A welding machine's return current, 600 A at half duty, has to get from a cable lug to a steel ring on the far side of a flange. This small piece carries it across.

Measure from the ring's face. A 2 mm insulating sheet with a 21 mm hole lies on the ring. On that lies the steel flange, 20 mm thick, with a 25 mm hole; the current must not touch it. The lug is for a 95 mm² cable, 24 mm wide and 4 mm thick, and must stay clear of the flange too. An M10 × 45 screw with a 2 mm washer clamps lug and piece to the ring, which has a thread 16 mm deep. Expect dust and some vibration. Sixty a year are enough.

The current should run through the piece and not depend on the steel screw, so I make a thick copper sleeve round it. At 20 mm outside and 11 mm inside it has 219 mm² of copper, more than twice the cable's 95. At 600 A that is 2.7 A/mm².

The outside passes the insulator's 21 mm hole and leaves 2.5 mm of air to the flange all round. The length is 26 mm. Sheet and flange take up 22, so the lug stands 4 mm clear of the flange. The screw then has 45 − 2 − 4 − 26 = 13 mm in the ring's thread.

It is turned from bar: two square faces for good contact, a bore, and 0.3 mm off the outer edges. The copper stays bare, since paint would insulate the faces.

The model, in CadQuery:

```python
"""Ring post."""

import cadquery as cq

CLEAR = {3: 3.4, 4: 4.5, 5: 5.5, 6: 6.6, 8: 9, 10: 11, 12: 13.5, 16: 17.5}

RING_POST_D = 20
RING_POST_L = 26

result = (
    cq.Workplane("XY")
    .circle(RING_POST_D / 2)
    .extrude(RING_POST_L)
    .edges("%CIRCLE")
    .chamfer(0.3)
    .faces(">Z")
    .workplane(origin=(0, 0, RING_POST_L))
    .hole(CLEAR[10])
)
```
